A lifting mast is driven by a 23-tooth, module 6 pinion, 50 mm wide with a 20 degree pressure angle, and needs the toothed length that it climbs on, 20 a year. Its seat is a stainless bar 1,998 mm long and 12 mm thick, welded to the mast, that reaches from 94 to 14 mm behind the pitch line; 50 mm of room remain in front of the bar's face. The pinion works over 1,750 mm, normally with 12.6 kN and at most 18 kN. The air is damp, and the mast rises and sinks at 0.3 m/s.

I cut 106 teeth of module 6, which is 1,998 mm and covers the 1,750 mm of work with some teeth left at both ends. The ends fall in half gaps.

The section is 50 mm deep and 40 mm wide. At 18 kN the tooth load is 18,000 / (40 x 6) = 75 MPa, or about 160 MPa with a form factor of 2.1. C45 bears that. The flanks are worse off: in normal work their contact pressure is 190 x 2.5 x √(12,600 / (40 x 138)) = 720 MPa, and untreated C45 pits in the long run above about 550 MPa. So the teeth must be induction-hardened after cutting, to about 50 HRC; they then bear about 1,000 MPa, which also covers the 860 MPa at 18 kN. Blackening holds an oil film in the damp.

Thirteen M10 screws, 160 mm apart and 29 mm behind the pitch line, clamp it to the bar. With their heads it needs about 46 of the 50 mm. They should not have to locate it, so four 12 mm dowels take the thrust: 18 kN / 4 / 113 mm² = 40 MPa in shear. Their holes are reamed together with the bar once the rack is set parallel.

CAD program (CadQuery, mm):

```python
"""Rack. Along x, teeth toward +y, pitch line on y = 0; it ends in half gaps."""

import math
import cadquery as cq

CLEAR = {4: 4.5, 5: 5.5, 6: 6.6, 8: 9, 10: 11, 12: 13.5, 14: 15.5, 16: 17.5, 20: 22}
MODULE = 6
RACK = (50, 40)
RACK_TEETH = 106
RACK_TIP = 175
RACK_SCREWS = 13
RACK_SCREW_PITCH = 160
RACK_SCREW_X = 140
RACK_DOWEL = (12, 50)
RACK_DOWELS = (0, 4, 7, 11)
TOOTH_PITCH = math.pi * MODULE
RACK_LENGTH = RACK_TEETH * TOOTH_PITCH


def rack_screws():
    return [RACK_LENGTH / 2 + (k - (RACK_SCREWS - 1) / 2) * RACK_SCREW_PITCH for k in range(RACK_SCREWS)]


def rack_dowels():
    """The rack is set parallel to the mast's far face, on which a guide roller runs, and is then reamed together with the bar that it sits on."""
    return [rack_screws()[k] + RACK_SCREW_PITCH / 2 for k in RACK_DOWELS]


slope = math.tan(math.radians(20))
root, tip = TOOTH_PITCH / 4 - 1.25 * MODULE * slope, TOOTH_PITCH / 4 + MODULE * slope

profile = [(0.1, MODULE - RACK[0]), (0.1, -1.25 * MODULE)]
for k in range(RACK_TEETH):
    left, right = k * TOOTH_PITCH, (k + 1) * TOOTH_PITCH
    profile += [
        (left + root, -1.25 * MODULE),
        (left + tip, MODULE),
        (right - tip, MODULE),
        (right - root, -1.25 * MODULE),
    ]
profile += [(RACK_LENGTH - 0.1, -1.25 * MODULE), (RACK_LENGTH - 0.1, MODULE - RACK[0])]

rack = (
    cq.Workplane("XY")
    .polyline(profile)
    .close()
    .extrude(RACK[1] / 2, both=True)
    .faces(">Z")
    .workplane(origin=(0, 0, 0))
    .pushPoints([(x, RACK_SCREW_X - RACK_TIP + MODULE) for x in rack_screws()])
    .hole(CLEAR[10])
    .pushPoints([(x, RACK_SCREW_X - RACK_TIP + MODULE) for x in rack_dowels()])
    .hole(RACK_DOWEL[0])
)

result = rack
```
